- Gives two M6 bolts something to screw into at the top of a lifting mast. They hold a rope sheave's bracket.
- The bracket sits on a horizontal steel box tube, 40 × 40 mm with a 3 mm wall, and bears on its top, so the rope's downward pull of up to 1,200 N goes into the tube. The bolts only keep the bracket seated.
- Datum: the tube's front face, at mid-height. The bolts come through from behind, 9 mm above and 9 mm below it, and end 5.5 mm in front of the face.
- A moving 3 mm rope runs vertically past the same spot, its centre 11 mm in front of the face.
- The bolts must go in from behind with one tool. Outdoor site use, 300 a year.

The tube's 3 mm wall is too thin for a lasting M6 thread, and loose nuts would need a second tool beside the rope. So I weld a threaded plate to the tube's front.

The rope's near side is 9.5 mm from the tube. A plate of 6.35 mm S235 leaves 3.1 mm for it. The bolts reach 5.5 mm into the plate, about five turns, enough for bolts that only keep the bracket in place. They also stop 0.85 mm short of the plate's outer face, so no bolt end can chafe the rope.

The pad is 20 mm wide and 40 mm high, the height of the tube, which leaves 7 mm of metal beside each thread. Its corners have a 3 mm radius. It is laser cut, then drilled and tapped in a jig.

The part in FreeCAD (millimetres):

```python
"""Bracket pad."""

import FreeCAD as App
import Part
from FreeCAD import Vector

PLATE = 6.35
TUBE = 40
MAST_Z = (60, 1790)
TOP_TIE_Z = MAST_Z[1] - TUBE / 2
BRACKET_BOLTS_Z = (TOP_TIE_Z - 9, TOP_TIE_Z + 9)

size = (20, TUBE)
screws = [(0, z - TOP_TIE_Z) for z in BRACKET_BOLTS_Z]
d = 6

pad = Part.makeBox(size[0], size[1], PLATE, Vector(-size[0] / 2, -size[1] / 2, 0))
corners = [
    e for e in pad.Edges
    if abs(e.BoundBox.ZLength - PLATE) < 0.01
]
pad = pad.makeFillet(3, corners)

for x, y in screws:
    pad = pad.cut(Part.makeCylinder(d / 2, PLATE + 2, Vector(x, y, -1)))

result = pad
Part.show(result)
```
